It closes the rear of a small brushless motor, holds the rear bearing and sets the angle of the sensor board. Heights are from the can's rim, positive into the can; angles are about the shaft.

- Can: 17 mm outside, 15.4 mm bore, with a rim notch 2 mm wide and 1 mm deep at 90°.
- Bearing: 4 mm across, 2 mm wide, with a 5 × 0.6 mm flange at its inner end, which lies at +1.2 mm.
- Sensor board: 15 mm across, 0.8 mm thick, underside at +1.2 mm, with 1.3 mm holes at radius 6 mm, 90° and 270°.
- Terminals through the cap at radius 6.2 mm: three of 0.8 mm at −28°, 0° and 28°; six with 1 mm collars, every 15° from 142.5° to 217.5°.
- A circuit board lies at −1.4 mm.
- The winding runs hot, and the terminals are soldered nearby.
- 20,000 a year.

The cap must insulate nine terminals and still hold a bearing true. PBT-GF30 does both: it takes up little water, so the seat keeps its size, and it stands the heat of the winding.

A spigot of 15.36 mm enters the can by 1.2 mm and centres the cap, while a 0.8 mm flange seats on the rim. Together they make 2 mm, the bearing's own width, so it ends flush on both sides. Its seat is 3.98 mm for a light press, and its flange sinks into a pocket, which leaves a level face for the board.

A key 1.9 mm wide fits the can's notch. Two 1.2 mm pegs, as tall as the board is thick, locate the board, so key and pegs together set the sensors' angle. The terminals pass through two curved slots 1.2 mm wide, which also clear the collars and need fewer core pins than nine holes.

CAD program (FreeCAD, mm):

```python
"""Motor end cap. z = 0 is its outer face and +Z points into the can, so the can's rim lies at z = 0.8."""

import math
import FreeCAD as App
import Part
from FreeCAD import Vector

BORE_SINK = 0.15
SMALL_OUTER = 4
SMALL_FLANGE_D = 5
SMALL_FLANGE_T = 0.6
RESIN_PRESS = 0.04
GLUE_GAP = 0.04
LEAD_IN = 0.3
CAN_D = 17
CAN_BORE = 15.4
CAN_Z = 5.5
CAP_Z, CAP_T, KEY_W, KEY_H, PEG_D, PEG_Y = 4.7, 2, 2, 1, 1.2, 6
HALL_T = 0.8
TERMINAL_R, PHASE_ANGLES, HALL_ANGLES = 6.2, (-28, 0, 28), [180 + 15 * (k - 2.5) for k in range(6)]
TERMINAL_SLOT_W = 1.2


def polar(r, degrees):
    return Vector(r * math.cos(math.radians(degrees)), r * math.sin(math.radians(degrees)), 0)


def section(*points):
    """Half a turned section, (radius, z), to revolve about Z."""
    corners = [Vector(r, 0, z) for r, z in points]
    return Part.Face(Part.makePolygon(corners + corners[:1]))


def slot_arc(r, start, end, width):
    """A round-ended slot along an arc about Z."""
    middle, half = (start + end) / 2, width / 2
    inner, outer = r - half, r + half
    edges = [
        Part.Arc(polar(outer, start), polar(outer, middle), polar(outer, end)).toShape(),
        Part.Arc(polar(outer, end), polar(r, end) + polar(half, end + 90), polar(inner, end)).toShape(),
        Part.Arc(polar(inner, end), polar(inner, middle), polar(inner, start)).toShape(),
        Part.Arc(polar(inner, start), polar(r, start) + polar(half, start - 90), polar(outer, start)).toShape(),
    ]
    return Part.Face(Part.Wire(edges))


def make_motor_end_cap():
    rim, spigot, seat, ledge = CAN_Z - CAP_Z, (CAN_BORE - GLUE_GAP) / 2, (SMALL_OUTER - RESIN_PRESS / 2) / 2, CAP_T - SMALL_FLANGE_T
    cap = section(
        (seat, 0),
        (CAN_D / 2, 0),
        (CAN_D / 2, rim),
        (spigot, rim),
        (spigot, CAP_T - LEAD_IN),
        (spigot - LEAD_IN, CAP_T),
        (SMALL_FLANGE_D / 2 + 0.1, CAP_T),
        (SMALL_FLANGE_D / 2 + 0.1, ledge),
        (seat + BORE_SINK, ledge),
        (seat, ledge - BORE_SINK),
    ).revolve(Vector(0, 0, 0), Vector(0, 0, 1), 360)

    key_x, key_y = KEY_W - 0.1, CAN_D - CAN_BORE - 0.2
    key = Part.makeBox(key_x, key_y, KEY_H - 0.1, Vector(-key_x / 2, CAN_BORE / 2 - key_y / 2, rim))
    pegs = [Part.makeCylinder(PEG_D / 2, HALL_T, Vector(0, side * PEG_Y, CAP_T)) for side in (-1, 1)]
    cap = cap.multiFuse([key] + pegs).removeSplitter()

    for angles in (PHASE_ANGLES, HALL_ANGLES):
        slot = slot_arc(TERMINAL_R, angles[0], angles[-1], TERMINAL_SLOT_W)
        cap = cap.cut(slot.extrude(Vector(0, 0, CAP_T)))
    return cap


result = make_motor_end_cap()
Part.show(result)
```
